- Job: base of a small tracked robot; carries motors, idlers, battery box and upper deck.
- Datum: middle of its top face; x left, y rearward, z up. The floor is at z -50.
- Gearmotors (33 mm across): shafts along x at z -20.35, left at y -54, right at y 48.4. Mounting faces at x ±39. Each has a 7 mm bush, 2 mm long, and two M3 holes 24 mm apart vertically, 5 mm from the shaft towards mid-length.
- Idlers: M4 bolts at the same height, left y 48.4, right y -54, adjustable by 5 mm along y; they seat at x ±41.
- Deck pillars: M3 at x ±30, y -53 and 56.5, screwed from below. The screws have button heads 1.65 mm high, as the front left one sits over a gearmotor that leaves 1.85 mm under the top.
- Battery box: M3 at x 4, y -14 and 22.
- Both motors' leads, with their 4.4 x 3 mm terminals, pass through the top near x 30, y -36.
- Tracks start at x ±43. Keep 8 mm off the floor.
- Load: 27 N up at each wheel, at x ±66.
- 3,000 a year, indoors.

The mounting faces stand at right angles to the top, so one bent sheet replaces a plate with four brackets. It is 2 mm 5052-H32, which takes a 2 mm inside bend, laser cut and anodised black.

Four tabs, 42.5 mm wide, reach 39 mm down and leave 11 mm to the floor. The wheel load acts 26 mm from a tab's middle: 27 x 26 = 702 N mm. Beside the idler slot 33 mm of width remains, or 22 mm³, so the stress is 32 MPa against a yield of about 190 MPa. The top is stressed harder, since the deck's load comes down at x 30: 27 x 36 = 972 N mm at the pillar slots. A slot is 32.4 mm long overall and leaves 10.1 mm of the tab's width, or 6.7 mm³. Even if that carried the whole moment, the stress would be 145 MPa, still under yield.

The idler slots run along y, so tightening a track doesn't change the wheel's height. The motors' upper holes come within 3 mm of the bends and are drilled after bending, so they stay round and in place. Four 3.4 mm wide slots in the top take the pillar screws; the front left one also passes the motor leads, whose terminals go through on their 3 mm side. Further small holes are left free.

The model, in build123d:

```python
"""Chassis. Here z counts from the floor, so the middle of the top face lies at z 50."""

import math
from functools import cache
from build123d import *

PITCH = 7.9
GROUSER_H = 4.4
TEETH = 20
PITCH_R = PITCH / 2 / math.sin(math.pi / TEETH)
AXLE_Z, FRONT_Y, REAR_Y = GROUSER_H + PITCH_R, -54, 48.4  # set in the idlers' slots, so that a track has under 1 mm of slack
SHAFT_OFFSET = 5
BUSH_D = 7
MOTOR_HOLES = 24
CHASSIS_Z, CHASSIS_W, CHASSIS_L, CHASSIS_T, BEND_R = 50, 82, 138, 2, 2
TAB_L, TAB_DEPTH, TAB_R = 42.5, 39, 10
TENSION_TRAVEL, BUSH_PLAY = 5, 0.4
M3_HOLE = 3.4
M4_HOLE = 4.5
SLOT_X, CHASSIS_SLOT = 30, (30.5, 59.5)
SPARE_X, SPARE_Y, SPARE_D, SIDE_HOLE_Y = 22, (-59.5, -54.5, -40, -27, 61), 2.5, -10
BOX_AT = (4, 4)
BOX_SCREWS = 36


def chassis_holes():
    """Slots and holes in the chassis' top."""
    with BuildSketch() as holes:
        with GridLocations(2 * SLOT_X, sum(CHASSIS_SLOT), 2, 2):
            SlotCenterToCenter(CHASSIS_SLOT[1] - CHASSIS_SLOT[0], M3_HOLE, rotation=90)
        with Locations([(side * SPARE_X, y) for side in (1, -1) for y in SPARE_Y]):
            Circle(SPARE_D / 2)
        with Locations((SLOT_X, SIDE_HOLE_Y), (-SLOT_X, SIDE_HOLE_Y), *BOX_SCREW_PLACES):
            Circle(M3_HOLE / 2)
    return holes.sketch


def chassis_tabs(side):
    """The two tabs of one side, as (y, z): one for the motor, one slotted for the idler's bolt."""
    motor, idler = (FRONT_Y, REAR_Y)[::side]
    with BuildSketch() as tabs:
        with Locations([(end * (CHASSIS_L - TAB_L) / 2, CHASSIS_Z - TAB_DEPTH) for end in (1, -1)]):
            Rectangle(TAB_L, TAB_DEPTH - BEND_R - CHASSIS_T, align=(Align.CENTER, Align.MIN))
        fillet(tabs.vertices().group_by(Axis.Y)[0], TAB_R)
        with Locations((idler, AXLE_Z)):
            SlotCenterToCenter(TENSION_TRAVEL, M4_HOLE, mode=Mode.SUBTRACT)
        with Locations((motor, AXLE_Z)):
            Circle((BUSH_D + BUSH_PLAY) / 2, mode=Mode.SUBTRACT)
        with Locations([(motor + side * SHAFT_OFFSET, AXLE_Z + up * MOTOR_HOLES / 2) for up in (1, -1)]):
            Circle(M3_HOLE / 2, mode=Mode.SUBTRACT)
    return tabs.sketch


FLAT_X, BEND_Z = CHASSIS_W / 2 - CHASSIS_T - BEND_R, CHASSIS_Z - CHASSIS_T - BEND_R
BOX_SCREW_PLACES = [(BOX_AT[0], BOX_AT[1] + end * BOX_SCREWS / 2) for end in (-1, 1)]


@cache
def make_chassis():
    with BuildPart() as chassis:
        with BuildSketch(Plane.XY.offset(CHASSIS_Z)):
            Rectangle(2 * FLAT_X, CHASSIS_L)
            add(chassis_holes(), mode=Mode.SUBTRACT)
        extrude(amount=-CHASSIS_T)
        for side in (1, -1):
            for y in (CHASSIS_L / 2, TAB_L - CHASSIS_L / 2):
                with BuildSketch(Plane.XZ.offset(-y)):
                    with Locations((side * FLAT_X, BEND_Z)):
                        Circle(BEND_R + CHASSIS_T)
                        Circle(BEND_R, mode=Mode.SUBTRACT)
                        Rectangle(TAB_R, TAB_R, align=(Align.MIN if side > 0 else Align.MAX, Align.MIN), mode=Mode.INTERSECT)
                extrude(amount=TAB_L)
            extrude(Plane.YZ.offset(side * CHASSIS_W / 2) * chassis_tabs(side), CHASSIS_T, dir=(-side, 0, 0))
    return chassis.part


result = make_chassis()
```
